A spraying drone of up to 30 kg lands on two round skids, 19.05 mm across, and each skid end needs a soft foot. From the skid's middle, the leg's clamp, with its screw bosses, ends at 84 mm and the skid itself at 297, where a plug 34 mm across closes it. The clamp reaches 12.5 mm out from the skid's axis and must not touch hard ground. A landing at three times the weight puts about 220 N on each foot. The foot has to go on over the skid's end, stay put on wet grass, and be easy to replace when torn; plan for 4,000 a year.

A length of foam tube is all this takes. It is cut from extruded stock, so there is no tool to pay for and a torn foot is a cheap spare.

The outside is 36 mm. That holds the skid's axis 18 mm up, leaving 5.5 mm under the clamp, and stands just proud of the end plug. The bore is 18.45 mm, 0.6 under the skid, so the foam grips without glue and still pushes on by hand.

It is 200 mm long and, flush with the skid's end, stops 13 mm short of the clamp. A landing of 220 N spread over that length and the skid's width is about 0.06 MPa, with about 8.5 mm of foam below the tube. Only 5.5 mm of that may give before the clamp touches hard ground, and the skid's own bend uses about 2 mm of it. The foam is round underneath, so it is squeezed less toward the sides and carries little over half of what a flat block would. So the stock must be a closed-cell foam that takes at least 0.1 MPa to squeeze by a quarter, about 2 mm. With the bend that makes about 4 mm.

The model, in build123d:

```python
"""Skid sleeve. z = 0 is the skid's end, and z runs toward the skid's middle."""

import math
from build123d import *

LEG_D = 19.05
FOAM_D = 36
FOAM_L = 200
FOAM_GRIP = 0.6


def tan(a):
    return math.tan(math.radians(a))


def rounds(spots, d, z0, z1, draft=0, plane=Plane.XY, mode=Mode.ADD):
    """Feature: round bosses from z0 to z1, d across at z0 and narrowing by the draft."""
    way, length = plane.z_dir * (1 if z1 > z0 else -1), abs(z1 - z0)
    seats = [Plane(plane.from_local_coords((x, y, z0)), x_dir=plane.x_dir, z_dir=way) for x, y in spots]
    add([Solid.make_cone(d / 2, d / 2 - length * tan(draft), length, s) if draft else Solid.make_cylinder(d / 2, length, s) for s in seats], mode=mode)


def holes(spots, d, z0, z1, draft=0, plane=Plane.XY):
    """Feature: round holes from z0 to z1."""
    rounds(spots, d, z0, z1, draft, plane, Mode.SUBTRACT)


MIDDLE = [(0, 0)]


def tube(d, wall, length):
    """Feature: a length of round tube up from z = 0."""
    rounds(MIDDLE, d, 0, length)
    holes(MIDDLE, d - 2 * wall, 0, length)


with BuildPart() as sleeve:
    tube(FOAM_D, (FOAM_D - LEG_D + FOAM_GRIP) / 2, FOAM_L)

result = sleeve.part
```
